Each finger of a small gripper turns through 44° on one of these, which also sets the distance between the two plates that enclose it. With the lower plate's upper face as z = 0, a 0.5 mm washer and then the 5 mm thick finger lie above it, and the finger, with a 7.0 mm reamed bore, needs about 0.6 mm of end play under the upper plate; both acrylic plates are 5 mm thick, have 4.5 mm reamed holes on the pivot's axis, and are drawn together by an M3 screw with about 170 N. The gears push sideways with up to 30 N, the room is dry, and 400 are used each year.

The screw has to clamp the plates hard while the finger stays free. A shouldered bush takes the clamping force. Its middle is 0.5 + 5 + 0.6 = 6.1 mm long, so the end play doesn't depend on how far the nut is turned.

I turn it from 303 stainless steel, which cuts easily and won't rust against the finger. The bearing is 6.9 mm in diameter, 0.1 mm under the bore, and sees 30 / (5 × 6.9) = 0.9 MPa. One spigot and the 3.1 mm bore are cut in the same chucking as the bearing; the second spigot follows after parting off.

The spigots are 4.45 mm in diameter and 3 mm long, so they locate in both plates without reaching through. Outer edges have 0.3 mm chamfers. The shoulder left is 15 mm², and the acrylic sees 170 / 15 = 11 MPa.

CAD program (build123d, mm):

```python
"""Pivot bush."""

from build123d import *

UP = (Align.CENTER, Align.CENTER, Align.MIN)
ACRYLIC = 5
PIVOT_HOLE, PIVOT_PLAY, END_PLAY, WASHER_T, BUSH_BORE, BUSH_CHAMFER = 7, 0.1, 0.6, 0.5, 3.1, 0.3
SPIGOT_HOLE, SPIGOT_PLAY, SPIGOT_L = 4.5, 0.05, 3  # the bush's ends locate it in reamed holes of both plates
BUSH_D, BUSH_L, SPIGOT_D = PIVOT_HOLE - PIVOT_PLAY, WASHER_T + ACRYLIC + END_PLAY, SPIGOT_HOLE - SPIGOT_PLAY

with BuildPart() as bush:
    with Locations((0, 0, -SPIGOT_L)):
        Cylinder(SPIGOT_D / 2, BUSH_L + 2 * SPIGOT_L, align=UP)
    chamfer(bush.edges().filter_by(GeomType.CIRCLE), BUSH_CHAMFER)
    Cylinder(BUSH_D / 2, BUSH_L, align=UP)
    chamfer(bush.edges().filter_by(GeomType.CIRCLE).group_by(SortBy.RADIUS)[-1], BUSH_CHAMFER)
    Hole(BUSH_BORE / 2)

result = bush.part
```
